A stabilised camera unit of about 340 g hangs from a drone's two payload rails on four rubber balls. The part wanted lies between the balls and the rail clips. Positions are from the unit's vertical axis, x along the rails and y across.

- Rails: 10 mm tubes at y = ±30 mm.
- Clips: four, at x = ±28 mm, standing on the part. Each has an M2.5 screw at y = ±39.5 mm and 2 mm locating pips at y = ±30 and ±35 mm.
- Rubber balls: four, at x = ±28 and y = ±12 mm. Each has a neck 6 mm across and 1.5 mm long that snaps into a hole.
- A motor 30 mm across passes down through the middle and sways with the balls.
- A tray on the same rails ends 40 mm behind the axis.
- Landings double the weight. One per drone, 1,000 drones a year.

The balls' necks are 1.5 mm long, so the plate is 1.5 mm thick. Phenolic laminate, routed and drilled, is light and stiff enough for about 7 N, and it needs no tooling.

The outline is 74 x 88 mm, which stops 3 mm short of the tray. Four ears carry the clips outside the rails. Between the ears each side is cut in to 27 mm from the axis, which sheds weight where nothing is fastened.

The middle hole is 35 mm, so the motor has 2.5 mm all round to sway on its rubber. That still leaves a 9.5 mm strip at the narrowest sides, and about 10 mm between the large hole and each ball's 6 mm hole. The clips use 2.7 mm screw holes and 2 mm pip holes; the pips hold them in place until the screws are tightened. Corners are rounded by 4 mm.

CAD program (CadQuery, mm):

```python
"""Gimbal plate."""

import cadquery as cq

CLEAR = {1.6: 1.8, 2: 2.2, 2.5: 2.7, 3: 3.2}
PIP_HOLE = 2
THIN_T = 1.5
RAIL_Y = 30
CLIP_SCREW = 9.5
CLIP_PIPS = (0, 5)
DAMPER_AT = (28, 12)
DAMPER_NECK = 6
GIMBAL_PLATE, GIMBAL_PLATE_HOLE = (74, 88), 35


def corners(x, y):
    return [(x, y), (-x, y), (-x, -y), (x, -y)]


def all_round(quarter):
    """An outline that is symmetric about both axes, from its first quarter."""
    half = quarter + [(-x, y) for x, y in reversed(quarter)]
    return half + [(x, -y) for x, y in reversed(half)]


(length, width), ear = GIMBAL_PLATE, 17
plate = (
    cq.Workplane("XY")
    .polyline(all_round([(length / 2, width / 2), (length / 2 - ear, width / 2), (12, 27)]))
    .close()
    .extrude(THIN_T)
    .edges("|Z")
    .fillet(4)
    .faces(">Z")
    .workplane(origin=(0, 0, 0))
    .hole(GIMBAL_PLATE_HOLE)
    .pushPoints(corners(*DAMPER_AT))
    .hole(DAMPER_NECK)
    .pushPoints(corners(DAMPER_AT[0], RAIL_Y + CLIP_SCREW))
    .hole(CLEAR[2.5])
    .pushPoints([point for y in CLIP_PIPS for point in corners(DAMPER_AT[0], RAIL_Y + y)])
    .hole(PIP_HOLE)
)

result = plate
```
